- Closes the stern end of a pressure tube round a removable cap, and carries the electronics tray.
- Datum: the tube's end face.
- Tube: outside Ø125. Bore Ø122 for 7.5 mm, then a ramp to Ø120 at 10 mm, which runs to 24 mm. Three M3 screws come in radially at 4.5 mm.
- Cap: Ø125 with a Ø101.9 pilot 3 mm long, and six M3 screws on a Ø114 circle.
- Tray: 6 mm plate, its end 22 mm inside the tube. M3 threads at ±39 and ±46 mm, 9 mm below the axis. It sheds 25 W here.
- Earth: there are 380 V inside. The cap's screws bring the earth to this piece, and the tube's screws take it on to the tube. It is tested to 0.1 ohm after each closing.
- A bar over the housing has a groove 6 wide, its floor 66 mm above the axis, to stop roll.
- Water leaking past the cap must reach a probe at the bottom of the tray side.
- 1 MPa outside; opened often.
- 150 a year.

Sealing and repeated opening shape this piece. It is turned from hollow 6061-T6 bar, then drilled and slotted, and hard-anodised. That film insulates, so the six threads for the cap and the three for the tube, which carry the earth, are masked from it and sealed with conductive paste.

The spigot is 22 mm long with two grooves for 115 × 3 O-rings. Root Ø115.2 in a Ø120 bore squeezes the cord to 2.4 mm, or by 20 %. Free on the flange, the rings measure 121.2 mm, so they pass the Ø122 land and its screw holes untouched.

An 8 mm rim stops on the tube. Pressure pushes it there with 11.3 kN, roughly 40 MPa on the narrow contact. Two slots in the rim let screwdrivers pry the joint open.

At the inner end a lip 6 mm thick, with a Ø70 opening, gives the tray a flat seat to pass its heat into. A Ø5 hole low in the lip drains a leak to the probe. A threaded hole on top of the rim takes the screw whose head runs in the bar's groove.

The model, in OpenSCAD:

```openscad
// Rear flange.

$fn = 96;
TURNED_FN = 360;
eps = 0.01;

SIDES = [1, -1];
CLEAR = 3.4;  // clearance holes
SCREW_D = 3;
PITCH = 0.5;
PUSH_PLAY = 0.1;
HULL_D = 125;
TUBE_SEAT = 120;
FLANGE_T = 8;
FLANGE_SPIGOT = 22;
FLANGE_BORE = 102;
FLANGE_FIT = TUBE_SEAT - PUSH_PLAY;
HULL_GROOVE_D = 115.2;
HULL_GROOVE_W = 4;
HULL_SEALS_AT = [12, 18];
TUBE_LAND = 122;
LAND_LENGTH = 7.5;
TUBE_SCREWS = 3;
TUBE_SCREW_AT = 4.5;
TUBE_THREAD = 5.2;
FLANGE_LAND = TUBE_LAND - PUSH_PLAY;
PRY_D = 20;
PRY_W = 2.5;
PRY_DEEP = 4;
PRY_X = (HULL_D + PRY_D) / 2 - PRY_DEEP;
FACE_GROOVE = 1.6;
LIP_T = 6;
LIP_BORE = 70;
CAP_SEAT = 107.6;
DRAIN_D = 5;
DRAIN_AT = [0, 48];  // through the foot of the lip: a leak at the cap runs on to the stern's probe

// Turned profile: [diameter, z] or [diameter, z, chamfer]; up the outside, then down the inside
REAR_OUTSIDE = [
    [LIP_BORE + 1, -FLANGE_SPIGOT],
    [FLANGE_FIT, -FLANGE_SPIGOT, 1],
    [FLANGE_FIT, -LAND_LENGTH - 0.5],
    [FLANGE_LAND, -LAND_LENGTH + 0.5],
    [FLANGE_LAND, 0],
    [HULL_D, 0, 0.4],
    [HULL_D, FLANGE_T, 0.4],
    [CAP_SEAT, FLANGE_T]
];
REAR_INSIDE = [
    [CAP_SEAT, FLANGE_T - FACE_GROOVE],
    [FLANGE_BORE, FLANGE_T - FACE_GROOVE, 0.3],
    [FLANGE_BORE, LIP_T - FLANGE_SPIGOT],
    [LIP_BORE, LIP_T - FLANGE_SPIGOT, 0.5],
    [LIP_BORE, 0.5 - FLANGE_SPIGOT]
];

COVER_HOLES_D = 114;
COVER_SCREWS = 6;
COVER_FIRST = 15;
COVER_THREAD = 6;
TRAY_T = 6;
TRAY_TOP = -6;
TRAY_SCREWS_X = [39, 46];
LIP_HOLES = [for (s = SIDES, x = TRAY_SCREWS_X) [s * x, TRAY_T / 2 - TRAY_TOP]];  // in a flange, +y is down

function section_point(p) = [p[0] / 2, p[1]];

// The point at the chamfer's size from corner p toward q
function toward(p, q) =
    let (a = section_point(p), b = section_point(q))
    a + p[2] * (b - a) / norm(b - a);

// The points of a turned profile, with each corner [diameter, z, chamfer] broken
function chamfered(profile) = [
    for (k = [0 : len(profile) - 1])
        each len(profile[k]) == 2
            ? [section_point(profile[k])]
            : [toward(profile[k], profile[k - 1]), toward(profile[k], profile[k + 1])]
];

// A tapped hole down from z = 0, with the drill's run-out and point under it
module blind_thread(d, depth) {
    core = d - PITCH;
    drilled = depth + 2 * PITCH;
    rotate_extrude()
        polygon([
            [0, -drilled - 0.3 * core],
            [core / 2, -drilled],
            [core / 2, -depth],
            [d / 2, -depth],
            [d / 2, eps],
            [0, eps]
        ]);
}

// Places a hole on the diameter d, with its +z pointing out of the metal
module on_rim(d, angle, z) {
    rotate([0, 0, angle])
        translate([d / 2, 0, z])
            rotate([0, 90, 0])
                children();
}

module turned_body() {
    rotate_extrude($fn = TURNED_FN)
        difference() {
            polygon(chamfered(concat(REAR_OUTSIDE, REAR_INSIDE)));
            for (s = HULL_SEALS_AT)
                translate([HULL_GROOVE_D / 2, -s - HULL_GROOVE_W / 2])
                    square([HULL_GROOVE_D / 2, HULL_GROOVE_W]);
        }
}

module lip_hole(d) {
    translate([0, 0, -FLANGE_SPIGOT - 1])
        cylinder(d = d, h = LIP_T + 2);
}

// One on each side, in the face of the rim that meets the tube
module pry_slots() {
    for (s = SIDES)
        translate([s * PRY_X, 0, -eps])
            cylinder(d = PRY_D, h = PRY_W + eps);
}

difference() {
    turned_body();

    for (k = [0 : COVER_SCREWS - 1])
        rotate([0, 0, COVER_FIRST + 360 * k / COVER_SCREWS])
            translate([COVER_HOLES_D / 2, 0, FLANGE_T])
                blind_thread(SCREW_D, COVER_THREAD);

    // a screw's head on top of the rim finds the lifting bar's groove before the O-rings grip
    on_rim(HULL_D, -90, FLANGE_T / 2)
        blind_thread(SCREW_D, COVER_THREAD);

    // The screws of the tube's end; the first is the lowest
    for (k = [0 : TUBE_SCREWS - 1])
        on_rim(FLANGE_LAND, 90 + 360 * k / TUBE_SCREWS, -TUBE_SCREW_AT)
            blind_thread(SCREW_D, TUBE_THREAD);

    for (p = LIP_HOLES)
        translate(p)
            lip_hole(CLEAR);

    translate(DRAIN_AT)
        lip_hole(DRAIN_D);

    pry_slots();
}
```
